- A stacker's mast carries a boom over the driver, which bears a navigation scanner. This part is one of its two side arms.
- Datum: x = 0 at the load axle, toward the drive end; z = 0 on the floor.
- Mast pads: flat faces 70 x 200 at x 88, z 1185 and 1930. Each has four M10 threads, ±18 in x and ±73 in z.
- The boom's front bow is butt-welded on at x 768: a strip 80 high and 10 thick, z 2100 to 2180.
- A cross tube of 100 x 60 is welded to the inner face at x 330, z 2148.
- The driver stands from x 424 on; keep everything there above z 2000.
- Load: 25 kg at about x 800, times three for jolts. The scanner must not sway.
- With bars between its cross tubes, the boom is also the driver's overhead guard. It must pass the drop tests of ISO 6055 for a truck of 1200 kg.
- 300 a year.

The part has to reach from two pads on the mast to a bow high over the driver. One flat plate can do that without a welded corner. I cut it by laser from 10 mm S355, the bow's own thickness, so the butt weld is even.

A post 107 wide runs up past the lower pad. From z 1808 it widens into a gusset, whose lower edge slopes up to the arm at x 524. Over the driver that edge starts at about z 2020. The arm is 80 high like the bow. At x 524 it carries 736 N x 0.276 m = 203 N m, and 10 x 80² / 6 = 10,700 mm³ makes that 19 MPa. For that load, the shape is there for stiffness. The sum doesn't cover what may fall on the guard, and I haven't sized the plate for that. Before it goes into production, plate, screws and welds must be worked out for the drop tests of ISO 6055, and a whole boom on its mast must pass them.

Eight 11 mm holes take the screws. The two groups stand 745 mm apart, so they hold the boom's moment with small forces. A triangular window takes 1 kg out of the gusset. Two 54 x 12 slots lie at the upper and lower ends of the lower pad.

The part in FreeCAD (millimetres):

```python
"""Boom side, drawn flat: y is the brief's z, and the thickness runs along z."""

import math

import FreeCAD as App
import Part
from FreeCAD import Vector

SIDES = (-1, 1)
CLEAR = {3: 3.2, 4: 4.5, 5: 5.5, 6: 6.6, 8: 9, 10: 11, 12: 13.5, 16: 17.5}
PLATE = 10
PAD_X, PAD_HOLES = 88, [(u, v) for u in (-18, 18) for v in (-73, 73)]
BOOM_PADS = (1185, 1930)
BOOM_Z = 2100
BOOM_H = 80
BOOM_SEAM = 768
BOOM_SIDE = [(35, 1062, 6), (142, 1062, 6), (142, 1808, 20), (524, BOOM_Z, 40), (BOOM_SEAM, BOOM_Z), (BOOM_SEAM, BOOM_Z + BOOM_H), (245, BOOM_Z + BOOM_H, 60), (35, 2044, 6)]
BOOM_WINDOW = [(146, 1915, 6), (335, 2120, 6), (146, 2047, 6)]


def outline(corners):
    """A face through corners (u, v) or (u, v, radius)."""
    points = [Vector(p[0], p[1], 0) for p in corners]
    starts, ends, arcs = [], [], []
    for i, p in enumerate(corners):
        point = points[i]
        if len(p) > 2:
            r = p[2]
            back = (points[i - 1] - point).normalize()
            ahead = (points[(i + 1) % len(points)] - point).normalize()
            half = back.getAngle(ahead) / 2
            reach = r / math.tan(half)
            start, end = point + back * reach, point + ahead * reach
            middle = point + (back + ahead).normalize() * (r / math.sin(half) - r)
            arcs.append(Part.Arc(start, middle, end).toShape())
        else:
            start = end = point
            arcs.append(None)
        starts.append(start)
        ends.append(end)
    edges = []
    for i, arc in enumerate(arcs):
        edges.append(Part.LineSegment(ends[i - 1], starts[i]).toShape())
        if arc:
            edges.append(arc)
    return Part.Face(Part.Wire(edges))


def slot(x, y, length, width):
    """A face with round ends, centred on (x, y), its overall length along x."""
    r = width / 2
    u = length / 2 - r
    a, b = Vector(x - u, y - r, 0), Vector(x + u, y - r, 0)
    c, d = Vector(x + u, y + r, 0), Vector(x - u, y + r, 0)
    return Part.Face(Part.Wire([
        Part.LineSegment(a, b).toShape(),
        Part.Arc(b, Vector(x + u + r, y, 0), c).toShape(),
        Part.LineSegment(c, d).toShape(),
        Part.Arc(d, Vector(x - u - r, y, 0), a).toShape(),
    ]))


def holes(d, points):
    """Cutters for plain holes right through the plate."""
    return [Part.makeCylinder(d / 2, PLATE + 2, Vector(x, y, -1)) for x, y in points]


def pad_holes(heights):
    return [(PAD_X + u, z + v) for z in heights for u, v in PAD_HOLES]


plate = outline(BOOM_SIDE).extrude(Vector(0, 0, PLATE))
plate = plate.cut(outline(BOOM_WINDOW).extrude(Vector(0, 0, PLATE)))
for hole in holes(CLEAR[10], pad_holes(BOOM_PADS)):
    plate = plate.cut(hole)
for s in SIDES:
    plate = plate.cut(slot(PAD_X, BOOM_PADS[0] + s * 104, 54, 12).extrude(Vector(0, 0, PLATE)))

result = plate
Part.show(result)
```
